A vehicle's steel frame stands inside a plastic hull. Where frame tubes cross a screwed joint in the hull, they need a foot that takes the screws. One piece shall serve all six places.

Datum: its centre; x along the tube, y across it.

- Tube above: 60 mm wide at two places, 50 mm at four.
- Hull wall below: HDPE, 7.5 mm.
- Two M10 screws come up through the wall at y ±48 and reach about 12 mm into the piece. Each runs in a steel sleeve, 16 mm across, that bears on the piece's underside.
- Worst load, at a 50 mm tube: two suspension struts push up with 16.8 kN together, through the two sleeves.
- 150 a year.

The sleeves push at y ±48 and the narrow tube's edge is at 25, so the foot bends over 23 mm: 8.4 kN·23 mm = 193 N m. A section 40 x 15 mm has 1,500 mm³, which makes 129 MPa, fair for S235. At 10 mm it would be 290 MPa and yield.

The 15 mm also hold the thread. The screws engage for 12 mm, 1.2 diameters, so no nuts have to be held inside the hull.

The plate is 130 mm long, and its holes' centres lie 18 mm outside even the wide tube's edge, clear of the welds. Its corners are rounded to 10 mm, so that they don't dig into the plastic. It is laser-cut, tapped right through and welded under the tube.

The model, in build123d:

```python
"""Frame pad. Its underside is z = 0."""

from collections import namedtuple
from build123d import *

PITCH = {3: 0.5, 4: 0.7, 5: 0.8, 6: 1, 8: 1.25, 10: 1.5, 12: 1.75, 14: 1.5, 16: 2, 20: 2.5}  # M14 is a fine thread
CORE = {3: 2.5, 4: 3.3, 5: 4.2, 6: 5, 8: 6.8, 10: 8.5, 12: 10.2, 14: 12.5, 16: 14, 20: 17.5}
PAD, PAD_SCREW = (40, 130, 15), 48
DOWN = (0, 0, -1)
Bore = namedtuple("Bore", "at along d depth kind", defaults=("plain",))  # kind: plain, stopped, reamed, tapped (through) or blind (tapped)


def from_top(spots, z, d, depth, kind="plain"):
    return [Bore((x, y, z), DOWN, d, depth, kind) for x, y in spots]


def drill(bores):
    cutters = []
    for b in bores:
        mouth = Plane(b.at, z_dir=b.along)
        if b.kind == "blind":
            cutters += [Solid.make_cylinder(b.d / 2, b.depth, mouth), Solid.make_cylinder(CORE[b.d] / 2, b.depth + 3 * PITCH[b.d], mouth)]
        else:
            cutters.append(Solid.make_cylinder(b.d / 2, b.depth + 1, mouth.offset(-1)))
        if b.kind == "stopped":
            cutters.append(Solid.make_cone(b.d / 2, 0, 0.3 * b.d, mouth.offset(b.depth)))
    add(cutters, mode=Mode.SUBTRACT)


def plate(w, d, t, r=0, bores=()):
    with BuildPart() as piece:
        with BuildSketch():
            RectangleRounded(w, d, r) if r else Rectangle(w, d)
        extrude(amount=t)
        if bores:
            drill(bores)
    return piece.part


def pad_screws(pads):
    return [(x, y + v) for x, y in pads for v in (-PAD_SCREW, PAD_SCREW)]


def pad_holes(thick=PAD[2]):
    return from_top(pad_screws([(0, 0)]), thick, 10, thick, "tapped")


result = plate(*PAD, 10, pad_holes())
```
